- Purpose: the soft part of the grip on each handle of pruning shears, held in a bare and often wet hand.
- It goes over a round PVC cover, 16.6 mm across, and is glued there. The straight part offers about 75 mm.
- With the shears shut, the axes of the two sleeves come within 28 mm of each other.
- A strong squeeze is 300 N, spread over the fingers and palm.
- It must not creep along the handle or turn.
- Both handles take the same sleeve: 400,000 a year.

Foam gives the softness at little weight. It is moulded on a mandrel between two halves.

The outside is 24 mm across, which leaves 4 mm between the sleeves where they come closest. The bore is 16 mm, so it stretches 0.6 mm over the cover and holds itself while the glue sets. That leaves a 4 mm wall of foam under the hand. The length is 74.5 mm, nearly all of the straight part.

Four round grooves, 3 mm wide and 2 mm deep, give wet fingers an edge to hold; three are near the head and one near the tail. They leave 2 mm of foam beneath. Their lips and the sleeve's ends are rounded to 0.8 mm. As a plain round tube it fits either handle at any angle.

CAD program (FreeCAD, mm):

```python
"""Grip sleeve."""

import FreeCAD as App
import Part
from FreeCAD import Vector

SLEEVE_D, SLEEVE_BORE, SLEEVE_L, SLEEVE_EDGE = 24, 16, 74.5, 0.8
GROOVES, GROOVE_W, GROOVE_DEPTH, GROOVE_R = [8.3, 15.3, 22.3, 64.5], 3, 2, 0.75


def tube(outer_r, inner_r, length, z=0):
    base = Vector(0, 0, z)
    return Part.makeCylinder(outer_r, length, base).cut(Part.makeCylinder(inner_r, length, base))


def circles(shape, radius):
    return [
        e for e in shape.Edges
        if isinstance(e.Curve, Part.Circle) and abs(e.Curve.Radius - radius) < 1e-6
    ]


sleeve = tube(SLEEVE_D / 2, SLEEVE_BORE / 2, SLEEVE_L)

floor_r = SLEEVE_D / 2 - GROOVE_DEPTH
grooves = [
    tube(SLEEVE_D / 2 + GROOVE_DEPTH, floor_r, GROOVE_W, z - GROOVE_W / 2)
    for z in GROOVES
]

result = sleeve.cut(grooves)
# groove floors
result = result.makeFillet(GROOVE_R, circles(result, floor_r))
# groove lips and sleeve ends
result = result.makeFillet(SLEEVE_EDGE, circles(result, SLEEVE_D / 2))

Part.show(result)
```
